A farm drone doses urea by counting the turns of two screws, each of which must move at least 33 litres a minute at 900 rpm, four fifths full, with 2.5 N m at peak. Along the axis from the outer face of its steel driving hub, the hub fills the first 16 mm at 22 mm diameter and goes on as a knurled spigot, 14 mm across and 28 long; a plain bearing for an 8 mm steel pin begins at 176. The trough round it has a bore of 52 mm and widens to 54 at the outlet, the granules are damp and corrosive, and 4,000 screws are needed a year.

The flow settles the diameter and lead. A 50 mm screw with a 22 mm core, 40 mm lead and 4 mm flight moves 15.8 cm² × 3.6 cm = 57 cm³ a turn, so 41 litres a minute. It clears the trough by 1 mm all round.

Acetal slides well on granules and doesn't corrode. A two-part mould would catch on the flight, so I turn the screw from rod and leave the flight standing between passes of a grooving tool.

The hub's spigot is pressed into a 14 mm bore: 2.5 N m makes only 360 N at the knurl, spread over 28 mm. At the other end the steel pin sits 18 mm deep in a reamed 7.9 mm hole, 0.1 tight. There the flight runs out on a 45 degree cone, clear of the bearing. At the hub its feather edge is milled off, since it would break and jam.

The part in build123d (millimetres):

```python
"""Feed screw. Right-handed; the outer face of its hub lies on z = 0, and the flight runs down from the hub."""

import math
from typing import NamedTuple
from build123d import *

BREATHER_D = 32
SMALL_SHAFT = 8
AUGER_D = 50
AUGER_CORE = 22
AUGER_LEAD = 40
AUGER_FLIGHT = 4
AUGER_L = 174
AUGER_HUB = 16
FLIGHT_END_DEPTH = 8
KNURL_D = 14
KNURL_L = 28
TIP_DEPTH = 18
PITCH = {3: 0.5, 4: 0.7, 5: 0.8, 6: 1, 8: 1.25, BREATHER_D: 1.5}
CLEAR = {3: 3.4, 4: 4.5, 5: 5.5, 6: 6.6, 8: 9}
CUT, COMMON = Mode.SUBTRACT, Mode.INTERSECT


def tan(degrees):
    return math.tan(math.radians(degrees))


def polar(radius, degrees):
    return radius * math.cos(math.radians(degrees)), radius * math.sin(math.radians(degrees))


def level(z):
    return Plane.XY.offset(z)


def upright(origin, heading, lean=0):
    """A wall's plane: it faces the heading, looks upward by lean, and its y runs up."""
    c, s = polar(1, heading)
    return Plane(origin, x_dir=(-s, c, 0), z_dir=(c, s, tan(lean)))


def outline(plane, points, radius=0, inset=0):
    with BuildSketch(plane) as sketch:
        turn = sum(a[0] * b[1] - a[1] * b[0] for a, b in zip(points, points[1:] + points[:1]))
        Polygon(*(points if turn > 0 else points[::-1]), align=None)
        if inset:
            offset(amount=-inset, kind=Kind.INTERSECTION)
        if radius:
            fillet(sketch.vertices(), radius)
    return sketch.sketch


def oblong(plane, length, width, radius=0, at=((0, 0),)):
    with BuildSketch(plane) as sketch:
        with Locations(*at):
            RectangleRounded(length, width, radius) if radius else Rectangle(length, width)
    return sketch.sketch


def rounds(plane, diameter, at=((0, 0),)):
    with BuildSketch(plane) as sketch:
        with Locations(*at):
            Circle(diameter / 2)
    return sketch.sketch


def pad(sketch, height, draft=0, mode=Mode.ADD):
    """Extrudes a sketch to either side of its plane; with draft it narrows away from the plane."""
    if not draft:
        return extrude(sketch, height, mode=mode)
    solids = []
    for face in sketch.faces():
        plane = Plane(face.center(), z_dir=face.normal_at())
        solid = Solid.extrude_taper(plane.to_local_coords(face), (0, 0, abs(height)), draft)
        solids.append(plane.from_local_coords(solid if height > 0 else solid.mirror(Plane.XY)))
    return add(solids, mode=mode)


def turned(profile, mode=Mode.ADD):
    """Revolves a profile of (diameter, z) about z."""
    revolve(outline(Plane.XZ, [(d / 2, z) for d, z in profile]), Axis.Z, mode=mode)


class Holes(NamedTuple):
    """A pattern of holes that enter through a plane. It places their screws and nuts too."""
    plane: Plane
    points: list
    d: float
    depth: float
    tapped: bool = False
    blind: bool = False
    sink: float = 0

    def places(self, lift=0):
        return [self.plane.location * Pos(x, y, lift) for x, y in self.points]

    def behind(self, depth):
        return [place * Rot(180, 0, 0) for place in self.places(-depth)]

    def through(self, thickness, d=None):
        """The clearance holes of the piece that lies on these."""
        return Holes(self.plane.offset(thickness), self.points, d or (CLEAR[self.d] if self.tapped else self.d), thickness)

    @property
    def core(self):
        return self.d - PITCH[self.d] if self.tapped else self.d

    @property
    def drilled(self):
        return self.depth + 3 * PITCH[self.d] if self.tapped and self.blind else self.depth


def drill(*patterns):
    for holes in patterns:
        radius, core = holes.d / 2, holes.core / 2
        mouth = [(holes.sink / 2, 0.5), (holes.sink / 2, 0), (radius, radius - holes.sink / 2)] if holes.sink else [(radius, 0.5)]
        if holes.blind:
            pilot = [(core, -holes.depth), (core, -holes.drilled)] if holes.tapped else []
            end = [(radius, -holes.depth), *pilot, (0, -holes.drilled - 0.6 * core)]
        else:
            end = [(radius, -holes.depth - 0.5), (0, -holes.depth - 0.5)]
        bit = Solid.revolve(outline(Plane.XZ, [(0, 0.5), *mouth, *end]).face(), 360, Axis.Z)
        add([bit.moved(place) for place in holes.places()], mode=CUT)


def under(z):
    return Plane((0, 0, z), x_dir=(1, 0, 0), z_dir=(0, 0, -1))


AUGER_TIP = [(d, (d + 1 - AUGER_CORE) / 2 - AUGER_L) for d in (AUGER_CORE - 1, AUGER_D + 1)]  # the flight runs out on a 45 degree cone, clear of the pin's bearing
FLIGHT_END = upright((0, 0, -AUGER_HUB), 360 * (AUGER_FLIGHT / 2 - AUGER_HUB) / AUGER_LEAD).offset(AUGER_CORE / 2 - 0.1)
AUGER_ENDS = [Holes(level(-AUGER_HUB), [(0, 0)], KNURL_D, KNURL_L + 1, blind=True), Holes(under(-AUGER_L), [(0, 0)], SMALL_SHAFT - 0.1, TIP_DEPTH, blind=True)]

turns = math.ceil(AUGER_L / AUGER_LEAD)
section = oblong(Plane.XZ, (AUGER_D - AUGER_CORE) / 2 + 1, AUGER_FLIGHT, 0, [((AUGER_D + AUGER_CORE) / 4 - 0.5, 0)])
one_turn = sweep(section, Helix(AUGER_LEAD, AUGER_LEAD, AUGER_D / 2), is_frenet=True)
with BuildPart() as screw:
    pad(rounds(level(AUGER_LEAD).rotated((0, 0, 90)), AUGER_CORE), -(turns + 2) * AUGER_LEAD)
    for k in range(turns):
        with Locations((0, 0, -(k + 1) * AUGER_LEAD)):
            add(one_turn)
    turned([(0, -AUGER_L), *AUGER_TIP, (AUGER_TIP[1][0], -AUGER_HUB), (0, -AUGER_HUB)], COMMON)
    pad(oblong(FLIGHT_END, AUGER_D, 2 * FLIGHT_END_DEPTH), AUGER_D / 2, mode=CUT)
    drill(*AUGER_ENDS)

result = screw.part
```
